The chromed rod of the cylinder that tilts our demolition robot's tool faces flying concrete. Design its guard, which travels with the rod.

Datum is the rod-end pin's axis, with distances taken along the cylinder towards its base. The pin is 50 mm in diameter. It has free room for the guard between 107 and 113 mm either side of the middle. The rod's eye offers a flat 44 mm from the pin's axis, turned 35° from the exposed side, away from the base, with two M8 threads 36 mm apart.

At full stroke the rod is bare up to 578 mm. When it retracts, the guard passes over a fixed shield whose outer faces lie 64.8 mm below the cylinder's axis and 98.8 mm to each side. The cylinder's valve and hoses on the opposite side must stay free. We need 120 a year.

The guard must cover three sides and leave the fourth open for valve and hoses, so it is a channel. At 120 a year it is cut by laser from 4.76 mm S235 and bent, with no tooling.

Its web lies 77 mm from the cylinder's axis and its flanges are 216 mm apart inside. That clears the fixed shield by 12.2 mm below and 9.2 mm at each side. It reaches 695 mm from the pin, which covers the bare rod and still overlaps the barrel by 117 mm at full stroke.

Two round ears with 51 mm holes hang on the pin, between 108 and 112.8 mm from the middle. Ears alone would let the channel swing, so a 64 mm wide tongue continues from the web, bends up by 35° and is screwed to the eye's flat through two 9 mm holes. The flanges are 95 mm deep inside and taper to 32 mm over the last 150 mm.

The 12.2 mm below allows for the bending. The tongue's bend sets the web's direction, and an error of 0.5°, usual on a press brake, moves the far end by 695 × tan 0.5° = 6.1 mm. A web at 67 mm would clear the shield by only 2.2 mm, and could rub on it unless each guard were shimmed. At 77 mm such an error still leaves 6.1 mm, enough for a like error in the shield, so the tongue sits directly on the flat.

The model, in FreeCAD:

```python
"""Tilt guard."""

import math
import FreeCAD as App
import Part
from FreeCAD import Vector

T5 = 4.76
ORIGIN = (0, 0)
CLEAR = {3: 3.4, 4: 4.5, 5: 5.5, 6: 6.6, 8: 9, 10: 11, 12: 13.5, 16: 17.5, 20: 22}
MEDIUM = {"pin": 50, "flat": 40}  # pin and eye
EYE_SCREWS = (-18, 18)
GUARD_PAD = 4
MAIN_PIN = 106
TILT_PIN = 113
GUARD_L = 695
TILT_GUARD_WEB = 77  # clears the shield by twice what a bend error of 0.5 degrees takes at the far end
GUARD_HALF = 101
GUARD_TILT = 35
GUARD_TONGUE = 64


def polar(length, angle, start=ORIGIN):
    return start[0] + length * math.cos(math.radians(angle)), start[1] + length * math.sin(math.radians(angle))


def heading(a, b):
    return math.degrees(math.atan2(b[1] - a[1], b[0] - a[0]))


def frame(point, angle=0):
    return App.Placement(Vector(*point), App.Rotation(Vector(0, 0, 1), angle))


def spot(at, point=ORIGIN):
    """Where a point of a frame lies."""
    place = at.multVec(Vector(*point))
    return place.x, place.y


def lobe(centre, radius):
    """A corner of an outline that runs round a pivot."""
    return (*centre[:2], radius, "lobe")


def tangent_arc(start, end, angle):
    """An arc that leaves its start at an angle."""
    turn = (heading(start, end) - angle + 180) % 360 - 180
    middle = polar(math.dist(start, end) / 2 / math.cos(math.radians(turn / 2)), angle + turn / 2, start)
    return Part.Arc(Vector(*start), Vector(*middle), Vector(*end)).toShape()


def outline(corners):
    """A face through sharp corners (x, y), rounded corners (x, y, radius) and lobes."""
    pairs = list(zip(corners, corners[1:] + corners[:1]))
    hand = 1 if sum(a[0] * b[1] - a[1] * b[0] for a, b in pairs) >= 0 else -1
    sides = []
    for a, b in pairs:
        ra, rb = (c[2] if len(c) == 4 else 0 for c in (a, b))
        angle = heading(a, b) + hand * math.degrees(math.asin((ra - rb) / math.dist(a[:2], b[:2])))
        sides.append([polar(ra, angle - 90 * hand, a), polar(rb, angle - 90 * hand, b), angle])
    for corner, before, after in zip(corners, sides[-1:] + sides[:-1], sides):
        if len(corner) == 3:
            back = corner[2] * abs(math.tan(math.radians(after[2] - before[2]) / 2))
            before[1], after[0] = polar(-back, before[2], corner), polar(back, after[2], corner)
    edges = []
    for (start, end, angle), after in zip(sides, sides[1:] + sides[:1]):
        edges.append(Part.LineSegment(Vector(*start), Vector(*end)).toShape())
        if math.dist(end, after[0]) > 1e-6:
            edges.append(tangent_arc(end, after[0], angle))
    return Part.Face(Part.Wire(edges))


def beside(line, distance):
    """The line that runs at a distance to the left of another."""
    moved = []
    for k, corner in enumerate(line):
        before = heading(line[k - 1], corner) if k else heading(corner, line[1])
        turn = (heading(corner, line[k + 1]) - before + 180) % 360 - 180 if k < len(line) - 1 else 0
        point = polar(distance / math.cos(math.radians(turn / 2)), before + turn / 2 + 90, corner)
        moved.append((*point, corner[2] - distance * math.copysign(1, turn)) if len(corner) == 3 else point)
    return moved


def band(line, thickness):
    """The section of a bent plate that lies to the left of a line."""
    return outline(line + beside(line, thickness)[::-1])


def extrude_both(face, amount):
    """A face in XY, extruded by an amount each way."""
    return face.translated(Vector(0, 0, -amount)).extrude(Vector(0, 0, 2 * amount))


pivot = MEDIUM
start = 60
length = GUARD_L
web = TILT_GUARD_WEB
half = GUARD_HALF + TILT_PIN - MAIN_PIN
depth = 95

flat = pivot["flat"] + GUARD_PAD
tongue = frame(polar(flat, -90 - GUARD_TILT), -GUARD_TILT)
knee = (web - flat / math.cos(math.radians(GUARD_TILT))) / math.tan(math.radians(GUARD_TILT))
bend = 6

piece = extrude_both(band([(half, 60), (half, -web, bend), (-half, -web, bend), (-half, 60)], T5), length)
piece = piece.rotated(Vector(0, 0, 0), Vector(0, 1, 0), -90)
piece = piece.common(extrude_both(
    outline([lobe(ORIGIN, 48), (start, 2 * bend - web), (start, -web - 10), (length, -web - 10), (length, 32 - web),
             (length - 150, depth - web, 60), (110, depth - web, 60)]), half + 10))
piece = piece.fuse(extrude_both(
    band([(start, -web), (knee, -web, bend), spot(tongue, (-16, 0))], T5), GUARD_TONGUE / 2)).removeSplitter()

holes = [Part.makeCylinder((pivot["pin"] + 1) / 2, 2 * (half + 10), Vector(0, 0, -half - 10))]
for z in EYE_SCREWS:
    holes.append(Part.makeCylinder(CLEAR[8] / 2, 10, tongue.multVec(Vector(0, 0, z)),
                                   tongue.Rotation.multVec(Vector(0, -1, 0))))
piece = piece.cut(holes)

result = piece.removeSplitter()
Part.show(result)
```
